In a tilt drive, a coil spring pushes a hinged carrier upward so that its worm stays in mesh. This piece sits between the spring's top and an M8 jack screw in the carrier. It passes on 280 N, keeps the spring straight, and must stop the carrier when an overload has pushed it down by 0.5 mm.

Heights are from the spring's lower seat. The spring is of 3 mm wire, 18 mm outside and 12 mm inside, 40 mm long when free and 33 mm when set. A fixed spigot, 11.5 mm across, stands 2 mm up inside it. The carrier's underside is at 48 mm, and spring and guide must slip in together, slack, over that spigot.

A stall puts up to 700 N on it. Indoors, lightly greased. 40 a year.

One turned piece does all three jobs. Its head is 18 mm across, like the spring, and 5 mm thick. Slack spring and head together are 45 mm high, and lifting them over the spigot takes 2 mm more, which leaves 1 mm under the carrier.

The shank is 11 mm thick and runs with 0.5 mm clearance inside the coils. It is 30.5 mm long, so with the spring at 33 mm its tip stands 0.5 mm above the spigot: that gap is the carrier's permitted retreat. It also gives the fitter his setting. He turns the jack screw down until the tip touches, then back by 0.5 mm.

A dimple 8.5 mm wide and 2 mm deep keeps the screw's tip central. At 700 N the shank sees 7 MPa, so strength doesn't matter. C360 brass turns easily and slides on the steel spring without galling.

CAD program (CadQuery, mm):

```python
"""Spring guide. Its head sits on the spring and takes the jack screw's tip; its shank is the carrier's stop.

Z points up from the head's underside, which lies 33 mm above the spring's lower seat when the spring is set.
"""

import cadquery as cq

lead_in = 0.5
spring_d = 18
spring_fitted = 33
spring_gap = 0.5  # the carrier's retreat under an overload: the jack screw is turned down until the guide meets the fixed spigot, and back by this
guide_d = 11
guide_head = 5
guide_dimple_d = 8.5
guide_dimple = 2
post_spigot = 2

shank = (
    cq.Workplane("XY")
    .circle(guide_d / 2)
    .extrude(post_spigot + spring_gap - spring_fitted)
    .faces("<Z")
    .edges()
    .chamfer(lead_in)
)

head = (
    cq.Workplane("XY")
    .circle(spring_d / 2)
    .extrude(guide_head)
    .edges("%CIRCLE")
    .chamfer(lead_in)
)

result = (
    head.union(shank)
    .faces(">Z")
    .workplane()
    .hole(guide_dimple_d, guide_dimple)
)
```
